- This piece mounts a servo motor on its machine and carries the front bearing and shaft seal.
- Datum: axis and mounting face; depths run into the motor. Angles run anticlockwise from the right, seen from the motor's rear with its connectors up.
- Machine: 70 mm square face, pilot 60 j6 standing out 2.5, M5 screws at 45° on a 75 mm circle. Nothing may stand proud of the mounting face outside the pilot.
- Seal 24 mm outside, depth 0.5 to 7.5.
- Bearing 32 mm outside, depth 9 to 18, held both ways. It brings 294 N radial and 95 N axial. A ring on the shaft just ahead of it sweeps 21.5 mm.
- Housing: joint at depth 9, bore 62; M4 threads at 30° and every 90° on a 70 mm circle; a 3 mm dowel at 244° stands out 3.
- Winding resin starts at depth 17.7 outside radius 20.7, and at 22 inside radius 19.5.
- Torque 5 Nm. IP65. 3,000 a year.

A 9 mm plate with a deep hub is thick for a pressure die and could be porous where the seats are cut. I pour A356 by gravity, with 2° of draft on the plate's sides, then turn both faces.

The hub ends at depth 21.5, inside the resin's step. The bearing sits against a shoulder at 9, and a groove at 18 takes a retaining ring behind it. Between seal and bearing the throat is 22.6 mm, which clears the shaft's ring by 0.5 mm all round.

A ring-shaped recess removes metal round the hub down to depth 2.5. That leaves 5 mm behind the pilot's face, and four 3 mm ribs cross the recess. The 61.96 mm spigot has a groove for a 1.5 mm O-ring.

M4 heads sink into 4.6 mm counterbores, so they stay 0.6 mm below the mounting face. Turned 15° from the M5 holes, they leave 2.9 mm of metal between.

CAD program (OpenSCAD, mm):

```openscad
// Front flange.

$fn = 180;
eps = 0.01;

FLANGE_T = 9;
FRAME = 70;
SIDES = [0, 90, 180, 270];
PILOT_D = 60;
PILOT_H = 2.5;
MOUNT_PCD = 75;
MOUNT_HOLE = 5.8;
FLANGE_CORNER_D = 93;
FLANGE_EDGE = 0.5;
FLANGE_DRAFT = 2;
BODY_PCD = 70;
BODY_ANGLE = 30;
BODY_CBORE = 8;
BODY_CBORE_DEPTH = 4.6;
SPIGOT_PLAY = 0.04;
LEAD = 0.4;
CLEARANCE_M4 = 4.5;
DRILL_POINT = 140;
CORD_DEPTH = 1.15;
CORD_GROOVE = 2;
DOWEL_SLIP = 3.3;
DOWEL_ANGLE = 244;
DOWEL_SLIP_DEPTH = 4;
FRONT_BEARING = [15, 32, 9];
FRONT_BEARING_AT = 9;
BORE_RING = [33.7, 1.2, 1.3];
SEAL = [12, 24, 7];
SEAL_AT = 0.5;  // starts 0.5 inside the mounting face, so that a coupling or pulley on the shaft stays clear of the seal
FRONT_BORE = 62;
FRONT_SPIGOT_L = 6;
FRONT_CORD_AT = 12;
FRONT_HUB_END = 21.5;
FRONT_FLOOR = 2.5;
THROAT_D = 22.6;
ABUTMENT_D = 27;
ABUTMENT_STEP = 0.5;
FRONT_RIB_W = 3;
FRONT_RIB_L = 11;
FRONT_RIB_H = 8;
FRONT_RIB_AT = 23.5;
FRONT_RIB_DRAFT = 3;
RECESS_R = 1.5;

// The (r, z) outside of a spigot with its O-ring groove and lead-in, from root to tip.
function spigot(bore, root, tip, cord_at) =
    let (r = (bore - SPIGOT_PLAY) / 2,
         floor_r = bore / 2 - CORD_DEPTH,
         near = cord_at - CORD_GROOVE / 2,
         far = cord_at + CORD_GROOVE / 2)
    [[r, root], [r, near], [floor_r, near], [floor_r, far], [r, far], [r, tip - LEAD], [r - LEAD, tip]];

FRONT_SEAT_END = FRONT_BEARING_AT + FRONT_BEARING[2];
SPIGOT_END = FLANGE_T + FRONT_SPIGOT_L;
PILOT = [[PILOT_D / 2 - LEAD, -PILOT_H], [PILOT_D / 2, LEAD - PILOT_H], [PILOT_D / 2, 0]];
FRONT_SPIGOT = spigot(FRONT_BORE, FLANGE_T, SPIGOT_END, FRONT_CORD_AT);
FRONT_RECESS = [[27.8, SPIGOT_END], [27.2, FRONT_FLOOR], [19.9, FRONT_FLOOR], [19.2, FRONT_HUB_END]];
SEAL_SEAT = [
    [SEAL[1] / 2 + LEAD, -PILOT_H],
    [SEAL[1] / 2, LEAD - PILOT_H],
    [SEAL[1] / 2, SEAL_AT + SEAL[2]],
    [THROAT_D / 2, SEAL_AT + SEAL[2]]
];
FRONT_SEAT = [
    [THROAT_D / 2, FRONT_BEARING_AT - ABUTMENT_STEP],
    [ABUTMENT_D / 2, FRONT_BEARING_AT - ABUTMENT_STEP],
    [ABUTMENT_D / 2, FRONT_BEARING_AT],
    [FRONT_BEARING[1] / 2, FRONT_BEARING_AT],
    [FRONT_BEARING[1] / 2, FRONT_HUB_END - LEAD],
    [FRONT_BEARING[1] / 2 + LEAD, FRONT_HUB_END]
];

// A drafted disc with its top edge chamfered; $fn = 4 makes it a square.
module drafted_disc(r, corner = 1) {
    top = r - FLANGE_T * tan(FLANGE_DRAFT);
    rotate_extrude()
        polygon([
            [0, 0],
            [r * corner, 0],
            [(top + FLANGE_EDGE * sin(FLANGE_DRAFT)) * corner, FLANGE_T - FLANGE_EDGE * cos(FLANGE_DRAFT)],
            [(top - FLANGE_EDGE) * corner, FLANGE_T],
            [0, FLANGE_T]
        ]);
}

module flange_plate() {
    intersection() {
        rotate(45) drafted_disc(FRAME / 2, sqrt(2), $fn = 4);
        drafted_disc(FLANGE_CORNER_D / 2);
    }
}

module flange_body() {
    hub_r = FRONT_RECESS[2][0];
    rotate_extrude()
        polygon(concat(
            [[0, -PILOT_H]], PILOT, FRONT_SPIGOT,
            [[hub_r, SPIGOT_END], [hub_r, FRONT_HUB_END], [0, FRONT_HUB_END]]
        ));
}

// The ring-shaped pocket between hub and spigot, open at the top.
module front_recess() {
    top = FRONT_HUB_END + 2 * RECESS_R;
    rotate_extrude()
        offset(r = RECESS_R) offset(delta = -RECESS_R)
            polygon(concat(FRONT_RECESS, [[FRONT_RECESS[3][0], top], [FRONT_RECESS[0][0], top]]));
}

module flange_ribs() {
    h = FRONT_RIB_H - FRONT_FLOOR + 1;
    inset = 2 * h * tan(FRONT_RIB_DRAFT);
    for (a = SIDES)
        rotate(45 + a)
            translate([FRONT_RIB_AT, 0, FRONT_FLOOR - 1])
                linear_extrude(height = h, scale = [1 - inset / FRONT_RIB_L, 1 - inset / FRONT_RIB_W])
                    square([FRONT_RIB_L, FRONT_RIB_W], center = true);
}

// Seal seat, throat and bearing seat, with the groove of the retaining ring.
module shaft_bore() {
    rotate_extrude()
        polygon(concat(
            [[0, -PILOT_H - eps], [SEAL_SEAT[0][0], -PILOT_H - eps]],
            SEAL_SEAT, FRONT_SEAT,
            [[FRONT_SEAT[5][0], FRONT_HUB_END + eps], [0, FRONT_HUB_END + eps]]
        ));
    translate([0, 0, FRONT_SEAT_END])
        cylinder(h = BORE_RING[2], d = BORE_RING[0]);
}

module mount_hole() {
    translate([0, 0, -eps]) cylinder(h = FLANGE_T + 2 * eps, d = MOUNT_HOLE);
}

module body_hole() {
    translate([0, 0, -eps]) {
        cylinder(h = FLANGE_T + 2 * eps, d = CLEARANCE_M4);
        cylinder(h = BODY_CBORE_DEPTH + eps, d = BODY_CBORE);
    }
}

// What a drill takes out below z = 0; depth is that of the full diameter.
module drilled(d, depth) {
    point = d / 2 / tan(DRILL_POINT / 2);
    rotate_extrude()
        polygon([[0, eps], [d / 2, eps], [d / 2, -depth], [0, -depth - point]]);
}

difference() {
    union() {
        difference() {
            union() {
                flange_plate();
                flange_body();
            }
            front_recess();
        }
        flange_ribs();
    }
    shaft_bore();
    for (a = SIDES) {
        rotate(45 + a) translate([MOUNT_PCD / 2, 0, 0]) mount_hole();
        rotate(BODY_ANGLE + a) translate([BODY_PCD / 2, 0, 0]) body_hole();
    }
    rotate(DOWEL_ANGLE) translate([BODY_PCD / 2, 0, FLANGE_T])
        drilled(DOWEL_SLIP, DOWEL_SLIP_DEPTH);
}
```
